A surge on the line should jump between two horns instead of over the porcelain. This is the live horn, at the top of the bushing.

Use the bushing's axis and the height of the horn's mounting hole as datums. The hole is tapped M8, points straight out, has its mouth 25.5 mm from the axis and takes up to 12.5 mm of thread. A locknut 6.8 mm thick fits against the mouth; the horn is turned until it points down and locked there.

The earthed horn is a vertical 8 mm rod, 180 mm from the axis, with its tip 255 mm down. We want a gap of about 170 mm at this setting. The top shed's rim, 76 mm from the axis, lies 64 to 74 mm down; stay at least 50 mm from it.

The horn carries 6.25 kA for 0.1 s at most and lives outdoors. 20,000 a year.

A bent rod is all this needs. Stainless 304, 8 mm thick, takes the M8 thread directly and stands the weather. At the thread's 37 mm² it warms by roughly 525 K in 0.1 s at 6.25 kA, which needs a test.

The rod runs out level for 112 mm, then turns down at 60° for 95 mm, both measured to the corner of the bend. With 10 mm screwed in, the tip comes 175 mm from the axis and 84 mm down. That leaves a gap of 171 mm, with the tips nearly in line. The level run passes the shed's rim at about 58 mm, the sloping leg at over 70 mm.

The bend has a radius of 16 mm, two rod diameters, which the rod takes without cracking. The thread is 20 mm long: 10 mm in the hole and 10 mm outside for the locknut. Both ends have a 1 mm chamfer, which starts the thread.

The part in FreeCAD (millimetres):

```python
"""Upper horn. The origin is the middle of its threaded end, 15.5 mm from the bushing's axis when 10 mm is screwed in; x points outward, z up."""

import FreeCAD as App
import Part
from FreeCAD import Vector
from math import cos, radians, sin, tan

HORN_D = 8
HORN_CHAMFER = 1
UPPER_LEVEL, UPPER_DROP, UPPER_ANGLE, UPPER_BEND = 112, 95, 60, 16

bend = radians(UPPER_ANGLE)
tangent = UPPER_BEND * tan(bend / 2)  # length the bend takes off each leg

level_dir = Vector(1, 0, 0)
drop_dir = Vector(cos(bend), 0, -sin(bend))
start = Vector(0, 0, 0)
corner = Vector(UPPER_LEVEL, 0, 0)
tip = corner + drop_dir * UPPER_DROP
bend_start = corner - level_dir * tangent
bend_end = corner + drop_dir * tangent

level = Part.makeCylinder(HORN_D / 2, UPPER_LEVEL - tangent, start, level_dir)
section = Part.Face(Part.Wire(Part.makeCircle(HORN_D / 2, bend_start, level_dir)))
elbow = section.revolve(bend_start - Vector(0, 0, UPPER_BEND), Vector(0, 1, 0), UPPER_ANGLE)
drop = Part.makeCylinder(HORN_D / 2, UPPER_DROP - tangent, bend_end, drop_dir)
horn = level.multiFuse([elbow, drop]).removeSplitter()

end_edges = [e for e in horn.Edges
             if min(e.CenterOfMass.distanceToPoint(p) for p in (start, tip)) < 0.01]
horn = horn.makeChamfer(HORN_CHAMFER, end_edges)

result = horn
Part.show(result)
```
